The lifting drive of a slide-printing robot stands between two 8 mm side plates, 72 mm apart over their outer faces, and needs covering from above and behind against splashes and fingers, with easy removal for repair. From the plates' lower front corner (y back, z up), their edge runs level at z 125.5 to y 88, slopes to z 33 at y 354.5 and drops to z -65, with its two outer corners rounded to 5.5 mm. M3 threads, 6.5 mm deep, lie in the middle of each plate's edge at y 13 and 72 on top and at z 15 and -50 on the back, and a lock nut between the plates reaches z 124.5.

One strip of 1.5 mm DC01 steel covers roof, slope and back, so there is no seam over the drive. It is laser-cut, brushed, folded twice, by 19° and 71°, and powder coated.

The strip is 72 mm wide, flush with the plates, and lies on their edges. The bends' inner radius of 1.5 mm is smaller than the plates' 5.5 mm corners, so the sheet seats on the flats and does not ride on the corners. Its underside passes 1 mm over the lock nut.

Eight M3 screws hold it, four on the roof and four on the back. The slope needs none, as a bend at each end stiffens it and it rests on both plates. With 1.5 mm of sheet, an M3 × 6 screw reaches 4.5 mm into the threads. A technician removes eight screws and lifts the whole cover away.

The model, in FreeCAD:

```python
"""Column cover."""

import FreeCAD as App
import Part
from FreeCAD import Vector

UP = Vector(0, 0, 1)
BACK = Vector(0, 1, 0)


def both(half, about=0):
    return (about - half, about + half)


clearance = {2.5: 2.9, 3: 3.4, 4: 4.5, 5: 5.5, 6: 6.6}
sheet_t, bend_r = 1.5, 1.5  # the cut edges of panels, lids and covers are brushed to a break of 0.2 before they are folded and coated
saddle_z = 103
column_z = 168
column_half = 36
cheek_t = 8
cheek_x = column_half - cheek_t / 2
column_ridge = [(0, 125.5), (88, 125.5), (354.5, 33), (354.5, saddle_z - column_z)]
column_h, column_l = column_ridge[0][1], column_ridge[-1][0]
roof_screws_y, back_screws_z = (13, 72), (15, -50)


def cleared(m, way, points, depth):
    """Clearance holes that start at points on the face that looks toward way."""
    return [Part.makeCylinder(clearance[m] / 2, depth, p, -way) for p in points]


def folded(line, t=sheet_t, r=bend_r):
    """The section of a folded sheet in YZ: one face follows the line, the metal lies to its left, and all bends turn right."""
    line = [Vector(0, y, z) for y, z in line]
    normals = [Vector(1, 0, 0).cross(b - a).normalize() for a, b in zip(line, line[1:])]
    centres = [p - (m + n) * (r / (1 + m.dot(n))) for p, m, n in zip(line[1:], normals, normals[1:])]

    def side(offset):
        edges = []
        radius = r + offset
        start = line[0] + normals[0] * offset
        for c, m, n in zip(centres, normals, normals[1:]):
            a, b = c + m * radius, c + n * radius
            middle = c + (m + n).normalize() * radius
            edges += [Part.LineSegment(start, a).toShape(), Part.Arc(a, middle, b).toShape()]
            start = b
        edges.append(Part.LineSegment(start, line[-1] + normals[-1] * offset).toShape())
        return edges

    head = Part.LineSegment(line[0] + normals[0] * t, line[0]).toShape()
    tail = Part.LineSegment(line[-1], line[-1] + normals[-1] * t).toShape()
    return Part.Face(Part.Wire(side(0) + [tail] + side(t)[::-1] + [head]))


def make_column_cover():
    """Roof, slope and back of the column."""
    section = folded(column_ridge).translated(Vector(-column_half, 0, 0))
    cover = section.extrude(Vector(2 * column_half, 0, 0))
    roof = [Vector(x, y, column_h + sheet_t) for x in both(cheek_x) for y in roof_screws_y]
    back = [Vector(x, column_l + sheet_t, z) for x in both(cheek_x) for z in back_screws_z]
    return cover.cut(cleared(3, UP, roof, sheet_t) + cleared(3, BACK, back, sheet_t))


result = make_column_cover()
Part.show(result)
```
